Behind the left marker lamp of a field robot, a small accent piece covers the flat side of the shell just under the lid. It hangs on one M5 insert, 7 mm long; from that axis the lamp's edge is 37.5 mm ahead, a seam in the shell 50 mm behind, and the lid's rim 18.5 mm above. Nothing loads it but brushing plants and a washing hose, and 50 are needed a year.

One insert and three neighbours define the job, and the rest is free shape. I print it in PA12, which gives the sloping facet without a second set-up, and paint it.

The piece is 84 mm long and 6 mm thick. It stops 0.5 mm behind the lamp, 3 mm short of the seam's middle and 2.5 mm under the lid's rim, so that lamp and lid come off without it. Its lower edge rises toward the rear.

A facet runs along the sloping upper edge and thins the piece to 1.5 mm at its deepest.

The screw is an M5 countersunk, flush with the face so that plants don't catch. An M5 x 12 passes 6 mm of plastic and enters the insert by 6 mm. With a single screw, only its clamping keeps the strip from turning, which is enough for brushing loads.

The model, in build123d:

```python
"""Strip left, drawn where it sits on the robot: x points out of the shell, y to the rear and z up.
The shell's face is at x = 218, and the insert's axis at y = -251, z = 325."""

from functools import cache
from build123d import *

HALF_W = 218
PANEL_T = 6
STRIP, STRIP_SCREW = [(-288, 306.5), (-204, 319), (-204, 341), (-240, 341), (-288, 329)], (-251, 325)
CLEAR = {2: 2.2, 3: 3.4, 4: 4.5, 5: 5.5, 6: 6.6, 8: 9}
DOWN = (Align.CENTER, Align.CENTER, Align.MAX)
SIDE = Plane.YZ.offset(HALF_W)


def outline(points, plane=Plane.XY):
    """A closed sketch; a point's third number rounds that corner."""
    with BuildSketch(plane) as sketch:
        Polygon(*[p[:2] for p in points], align=None)
        for p in points:
            if len(p) > 2:
                fillet(sketch.vertices().sort_by_distance((*p[:2], 0))[0], p[2])
    return sketch.sketch


def sites(plane, points, lift=0):
    """Places for holes and screws on a face; each z points out of it."""
    return [Plane(plane.from_local_coords((u, v, lift)), plane.x_dir, plane.z_dir) for u, v in points]


def lifted(places, lift):
    return [p.offset(lift) for p in places]


def rod(places, d, length, mode=Mode.ADD):
    with Locations(*places):
        Cylinder(d / 2, length, align=DOWN, mode=mode)


def drill(places, d, depth):
    rod(places, d, depth, Mode.SUBTRACT)


def countersink(places, d, depth):
    drill(places, CLEAR[d], depth)
    with Locations(*places):
        Cone(CLEAR[d] / 2, 1.12 * d, 1.12 * d - CLEAR[d] / 2, align=DOWN, mode=Mode.SUBTRACT)


STRIP_SITES = sites(SIDE, [STRIP_SCREW])


@cache
def make_strip_left():
    with BuildPart() as piece:
        face = [STRIP[0], STRIP[1], (STRIP[2][0], STRIP[2][1] - 1), (STRIP[3][0] + 14, STRIP[3][1] - 1), (STRIP[4][0], STRIP[4][1] - 1.5)]
        extrude(outline(STRIP, SIDE), PANEL_T)
        facet = [SIDE.from_local_coords(p) for p in ((*STRIP[3], 1.5), (*face[3], PANEL_T), (*face[4], PANEL_T))]
        split(bisect_by=Plane(facet[0], z_dir=(facet[2] - facet[0]).cross(facet[1] - facet[0])), keep=Keep.BOTTOM)
        countersink(lifted(STRIP_SITES, PANEL_T), 5, PANEL_T)
    return piece.part


result = make_strip_left()
```
